- This ring joins the aluminium base and housing of a turbomolecular pump and forms the outer wall of its drag stage, which moves gas downward against 6 mbar.
- Heights are from the base joint. The base's spigot is 135.94 mm across and 7 mm high, with a 2.5 mm O-ring.
- The housing seats at 38 mm; its bore is 141 mm, sealed by another 2.5 mm O-ring. The first stator spacer rests at 47 mm; its lip is 135.8 mm inside and reaches down 1.4 mm.
- A smooth 104 mm sleeve turns inside from 12 mm upward, clockwise from above, at 54,000 rpm. Its radius grows 0.17 mm with speed and 0.05 mm with heat; a shock shifts it 0.15 mm.
- Four M5 screws, A4-80, pass at 75 mm radius (45°, 135°, 225°, 315°), two 6 mm dowels of stainless 304 at 76 mm (0°, 180°). The dowels enter 6.2 mm holes in the base and housing. A seizure puts 2,600 Nm through the joints.
- A G1/8 vent port at 240°, 9.5 mm up, opens below the sleeve.
- 3,000 a year.

The running gap comes first. A 105 mm bore leaves 0.5 mm round the sleeve at rest. Speed and heat take 0.22 mm, so 0.28 mm remains for a 0.15 mm shock.

Twelve right-hand grooves, 6 mm wide along the axis and 1.4 mm deep, carry gas down as the sleeve turns clockwise. Their lead is 120 mm, so they repeat every 10 mm and leave 4 mm lands. One depth is simple to chase, and they run out at both ends. Below them the bore opens to 136 mm, where gas turns under the sleeve and the vent enters.

I turn it from 6061-T6: wrought metal is vacuum-tight, and it expands with its neighbours. The upper O-ring groove leaves 1.9 mm for a 2.5 mm cord, a 24% squeeze. A chamfer leads the lower ring in.

In a seizure, 2,600 / 0.075 gives 35 kN at the bolt circle. The dowel holes are a 6 mm press fit and the screw holes 5.5 mm, so the dowels take load first. They can't hold it alone: each would carry 17 kN, and at 60% of its tensile strength a 304 pin shears at about 8.7 kN. They yield until the screws bear too. Each screw holds about 6.8 kN at its thread, so two dowels and four screws hold 45 kN against the 35 kN.

The model, in FreeCAD:

```python
"""Middle band."""

import FreeCAD as App
import Part
from FreeCAD import Vector
from math import cos, radians, sin

BODY_R = 82
BAND_H = 38
EDGE = 0.4
PLAY = 0.03
BORE_R = 70.5
BASE_SPIGOT_R = 68
BOLT_R, BOLT_ANGLES = 75, (45, 135, 225, 315)
DOWELS = [(-76, 0), (76, 0)]
DOWEL_D = 6
SEAL_LEAD, SEAL_LEAD_H = 1.1, 2  # chamfer that leads in the case's O-rings, which their grooves stretch by 1%
VENT_ANGLE = 240
VENT_Z = 9.5
VENT_R = 81.65
G18_D = 9.73
PORT_TAP = 9.5
PORT_DEPTH = 11
PORT_SEAL_D = 13.4
PORT_SEAL_H = 1.15
PLUG_AF = 16
GROOVE_W = {2: 2.7, 2.5: 3.3}  # by the O-ring's cord
SLEEVE_R = 52
OUTER_GAP = 0.5
DRAG_STARTS = 12
DRAG_LEAD = 120
DRAG_W = 6
OUTER_DEPTH = 1.4
OUTER_R, OUTER_Z, BAND_TOP = SLEEVE_R + OUTER_GAP, 13, 47
SHEET = 0.5
REBATE_R = 67.8
REBATE_H = 1.2
ORIGIN, Z_AXIS = Vector(0, 0, 0), Vector(0, 0, 1)


def around(r, angles=BOLT_ANGLES):
    return [(r * cos(radians(a)), r * sin(radians(a))) for a in angles]


def outline(points):
    """A closed wire through (r, z) points on the XZ plane."""
    return Part.makePolygon([Vector(r, 0, z) for r, z in points + points[:1]])


def turned(outside, inside, grooves=()):
    """Revolves the section between two profiles, less outside grooves (root radius, middle height, width)."""
    body = Part.Face(outline(outside + inside[::-1])).revolve(ORIGIN, Z_AXIS, 360)
    for r, z, w in grooves:
        section = outline([(r, z - w / 2), (r + 4, z - w / 2), (r + 4, z + w / 2), (r, z + w / 2)])
        body = body.cut(Part.Face(section).revolve(ORIGIN, Z_AXIS, 360))
    return body.removeSplitter()


def gas_port(d, depth):
    """G1/8 with a seat for the plug's O-ring, and the passage behind it."""
    sizes = ((PORT_SEAL_D, PORT_SEAL_H), (G18_D, PORT_TAP), (8.8, PORT_DEPTH), (d, depth))
    return [Part.makeCylinder(size / 2, length, Vector(VENT_R, 0, VENT_Z), Vector(-1, 0, 0)) for size, length in sizes]


def drag_grooves(r0, r1, z0, z1):
    path = Part.makeHelix(DRAG_LEAD, z1 - z0 + DRAG_W + 2, r0)
    path.translate(Vector(0, 0, z0 - 1))
    section = outline([(r0, z0 - 1 - DRAG_W), (r1, z0 - 1 - DRAG_W), (r1, z0 - 1), (r0, z0 - 1)])
    groove = Part.Wire(path.Edges).makePipeShell([section], True, True)
    return [groove.rotated(ORIGIN, Z_AXIS, (90 + 360 * i) / DRAG_STARTS) for i in range(DRAG_STARTS)]


BAND_OUT = [(BODY_R - EDGE, 0), (BODY_R, EDGE), (BODY_R, BAND_H - EDGE), (BODY_R - EDGE, BAND_H), (BORE_R - PLAY, BAND_H),
            (BORE_R - PLAY, BAND_TOP - REBATE_H - SHEET), (REBATE_R, BAND_TOP - REBATE_H - SHEET), (REBATE_R, BAND_TOP)]
BAND_IN = [(BASE_SPIGOT_R + SEAL_LEAD, 0), (BASE_SPIGOT_R, SEAL_LEAD_H), (BASE_SPIGOT_R, OUTER_Z), (OUTER_R, OUTER_Z), (OUTER_R, BAND_TOP)]
BAND_GROOVE = (BORE_R - 1.9, BAND_H + 4, GROOVE_W[2.5])

band = turned(BAND_OUT, BAND_IN, [BAND_GROOVE])
band = band.cut(drag_grooves(OUTER_R - 1, OUTER_R + OUTER_DEPTH, OUTER_Z, BAND_TOP)).removeSplitter()

holes = [Part.makeCylinder(2.75, BAND_H + 2, Vector(x, y, -1)) for x, y in around(BOLT_R)]
holes += [Part.makeCylinder(DOWEL_D / 2, BAND_H + 2, Vector(x, y, -1)) for x, y in DOWELS]
band = band.cut(holes)

flat = Part.makeBox(2, 2 * PLUG_AF, 2 * BAND_H, Vector(VENT_R, -PLUG_AF, VENT_Z - BAND_H))
for tool in [flat] + gas_port(3, VENT_R - BASE_SPIGOT_R + 1):
    band = band.cut(tool.rotated(ORIGIN, Z_AXIS, VENT_ANGLE))

result = band.removeSplitter()
Part.show(result)
```
